One deck carries a robot's compressed-air units, about 7 kg. Positions are (x from the middle; y behind the front face), in mm. It lies on 25 mm cross tubes with M6 threads at (±205, ±290; 145) and (±65; 408, 592). Motor brackets fill the space beyond x = ±140 from y = 395 back.

The tank has M6 feet at (-60, 140; 218, 382) and a drain that hangs 33 mm below the deck's top at (40; 300). The compressor's rubber mounts have M6 studs at (±50; 445, 555), with nuts below. The regulator takes M4 at (203, 227; 168). Valves take M3 at (-118, -102, 60, 76; 161) and (6; 199.5, 210.5). A terminal strip takes M2.5 at (-265; 254, 286), and a cable clip M6 at (-290; 371). One is made; it stays damp.

Most units screw down from above, where no nut can be held once the deck is in, so the plate itself must take threads. At 6 mm it gives an M6 screw six turns. Steel of 3 mm would give three and weigh almost half as much again. I choose 5052 aluminium, laser-cut and tapped; it can stay bare in the damp. The tapping holes for M2.5 and M3, 2.05 and 2.5 mm, are too small to laser cleanly through 6 mm, so they are drilled.

The outline is a T. The front is 620 mm wide for tank, valves and regulator. A 264 mm tongue runs back between the motor brackets, 8 mm clear on each side, and carries the compressor. Eight 6.6 mm holes take the bolts to the cross tubes, and four more the compressor's studs.

Four windows with 15 mm corners save weight. The middle front one also lets the tank's drain hang through. The webs between the front windows are 60 mm wide and carry the tank's feet.

CAD program (CadQuery, mm):

```python
"""Air deck."""

import cadquery as cq

SIDES = (-1, 1)  # left, right
CLEAR = {3: 3.4, 4: 4.5, 5: 5.5, 6: 6.6, 8: 9, 10: 11}  # clearance holes


def both(*sizes):
    """Each size to the left and to the right of the middle."""
    return [side * size for side in SIDES for size in sizes]


def grid(x, y):
    return [(i, j) for i in both(x) for j in both(y)]


MID_Y = 500
TUBE = 25
BRACKET_SPAN, BATTERY_Y, BATTERY_SPAN = 92, 935, 115
BEARER_Y = (145, MID_Y - BRACKET_SPAN, MID_Y + BRACKET_SPAN, BATTERY_Y - BATTERY_SPAN, BATTERY_Y + BATTERY_SPAN)
BEARER_X = (65, 160, 205, 290)  # every bearer's holes for M6 rivet nuts
DECK_T = 6
DECK_X, DECK_Y1, TONGUE_X = 310, 391, 132
DECK_BOLTS = [(x, BEARER_Y[0]) for x in both(*BEARER_X[2:])] + [(x, y) for x in both(BEARER_X[0]) for y in BEARER_Y[1:3]]
TANK_X = 40
TANK_Y = 300
TANK_FEET = grid(100, 82)
COMPRESSOR_Y = MID_Y
COMPRESSOR_FEET = grid(50, 55)
VALVE_Y = 152
SWIVEL_VALVE_X = -110
LIFT_VALVE_X = 68
VALVE_SCREWS = ((-8, 9), (8, 9))
REGULATOR_AT = (215, 196)
REGULATOR_FEET = ((-12, -28), (12, -28))
LOCK_VALVE_AT = (20, 205)
LOCK_VALVE_SCREWS = [(-14, y) for y in both(5.5)]
STRIP_AT = (-265, 270)
STRIP_SCREWS = ((0, -16), (0, 16))
LOOM_CLIP = (-BEARER_X[3], DECK_Y1 - 20)  # cable clip on this deck


def moved(points, x, y):
    return [(u + x, v + y) for u, v in points]


def window(x, y, width, height):
    """A cutter for a window centred on (x, y), its upright edges rounded."""
    return cq.Workplane(origin=(x, y, 0)).rect(width, height).extrude(DECK_T).edges("|Z").fillet(15)


VALVE_X = (SWIVEL_VALVE_X, LIFT_VALVE_X)

y0, y1 = BEARER_Y[0] - TUBE / 2, BEARER_Y[2] + TUBE / 2
right = [(DECK_X, y0), (DECK_X, DECK_Y1), (TONGUE_X, DECK_Y1), (TONGUE_X, y1)]
inner_corners = cq.selectors.BoxSelector((-TONGUE_X - 1, DECK_Y1 - 1, -1), (TONGUE_X + 1, DECK_Y1 + 1, DECK_T + 1))

deck = (
    cq.Workplane("XY")
    .polyline(right + [(-x, y) for x, y in right[::-1]])
    .close()
    .extrude(DECK_T)
    .edges("|Z")
    .edges("<X or >X or >Y")
    .fillet(5)
    .edges("|Z")
    .edges(inner_corners)
    .fillet(3)
)

deck = (
    deck.faces(">Z")
    .workplane(origin=(0, 0, 0))
    .pushPoints(DECK_BOLTS + moved(COMPRESSOR_FEET, 0, COMPRESSOR_Y))
    .hole(CLEAR[6])
    .pushPoints(moved(TANK_FEET, TANK_X, TANK_Y) + [LOOM_CLIP])
    .hole(6)
    .pushPoints(moved(REGULATOR_FEET, *REGULATOR_AT))
    .hole(4)
    .pushPoints([hole for x in VALVE_X for hole in moved(VALVE_SCREWS, x, VALVE_Y)] + moved(LOCK_VALVE_SCREWS, *LOCK_VALVE_AT))
    .hole(3)
    .pushPoints(moved(STRIP_SCREWS, *STRIP_AT))
    .hole(2.5)
)

for x, half in ((-160, 70), (TANK_X, 70), (230, 60)):  # windows: the middle one clears the tank's drain valve
    deck = deck.cut(window(x, TANK_Y, 2 * half, 140))
deck = deck.cut(window(0, COMPRESSOR_Y, 200, 80))

result = deck
```
